- Closes the underside of a robot's base and holds the main cable where it enters the arm.
- Datum: the robot's vertical axis; x forward, y left.
- It lies in a recess 5 mm deep, bounded by a taut line round a 66.5 mm radius at (0, 0) and 14.5 mm radii at (-132, ±42). The opening inside starts 11.5 mm in from that edge and is 110 mm wide at most.
- Gasket 0.8 mm thick when pressed.
- The recess's floor is 7 mm thick, and the base is hollow above it.
- The customer's stand closes the recess from below, so nothing may project from it.
- An 11 mm cable is clipped to the inner side at (-62, -11); the clip has a hole for M3.
- IP67: 1 m of water, or 10 kPa.
- 3,000 a year.

This is a flat lid, so I laser-cut it from 2 mm S235 sheet and zinc-plate it. No tool is needed.

Water pushes it onto its seat. Taken as a strip that only rests on both edges of the 110 mm opening, it sees 0.75 × 0.01 × 110² / 2² = 23 MPa, which is little for steel.

The outline is 0.5 mm smaller than the recess all round. Twelve M3 button screws, 40 to 53 mm apart, press the gasket. All but the rearmost of their tapped holes run through the recess's floor into the base, so every screw gets threadlocker, which seals its thread. Gasket, plate and screw heads add up to 0.8 + 2 + 1.65 = 4.45 mm, so they stay inside the 5 mm recess.

For the cable clip I drill one 3 mm hole for a clinch stud. The stud is pressed in from below, so no loose screw head is added under the base. Its hole goes through the plate inside the gasket, and a clinched joint alone may let water through, so thin threadlocker is run in round the stud from the inner side before the clip goes on.

The model, in CadQuery:

```python
"""Bottom plate, drawn upside down on the robot's axis: z = 0 is its inner side, z points down, x forward and y to the robot's right."""

import math
import cadquery as cq

CLEAR = {2: 2.4, 2.5: 2.9, 3: 3.4, 4: 4.5, 5: 5.5, 6: 6.6, 10: 11}
HATCH_SCREW = 3
HATCH_SCREWS = ((61, 0), (-141, 0), *[(x, side * y) for side in (1, -1) for x, y in ((42.6, 43.6), (0, 61), (-45.1, 57.7), (-88, 54.4), (-128, 51.3))])
HATCH_HEIGHT = 2
NOSE_R = 66
TAIL_X, TAIL_Y, TAIL_R = -132, 42, 14
CLIP_SCREW = 3
HATCH_STUD = (-62, 11)

# The side's straight edge touches both corner circles at this angle.
angle = math.atan2(TAIL_Y, TAIL_X) - math.acos((NOSE_R - TAIL_R) / math.hypot(TAIL_X, TAIL_Y))
nose_x, nose_y = NOSE_R * math.cos(angle), NOSE_R * math.sin(angle)
tail_x, tail_y = TAIL_X + TAIL_R * math.cos(angle), TAIL_Y + TAIL_R * math.sin(angle)
end_x = TAIL_X - TAIL_R

result = (
    cq.Workplane("XY")
    .moveTo(end_x, TAIL_Y)
    .lineTo(end_x, -TAIL_Y)
    .tangentArcPoint((tail_x, -tail_y), relative=False)
    .lineTo(nose_x, -nose_y)
    .threePointArc((NOSE_R, 0), (nose_x, nose_y))
    .lineTo(tail_x, tail_y)
    .tangentArcPoint((end_x, TAIL_Y), relative=False)
    .close()
    .extrude(HATCH_HEIGHT)
    .faces(">Z")
    .workplane(origin=(0, 0, 0))
    .pushPoints(HATCH_SCREWS)
    .hole(CLEAR[HATCH_SCREW])
    .faces(">Z")
    .workplane(origin=(0, 0, 0))
    .pushPoints([HATCH_STUD])
    .hole(CLIP_SCREW)
)
```
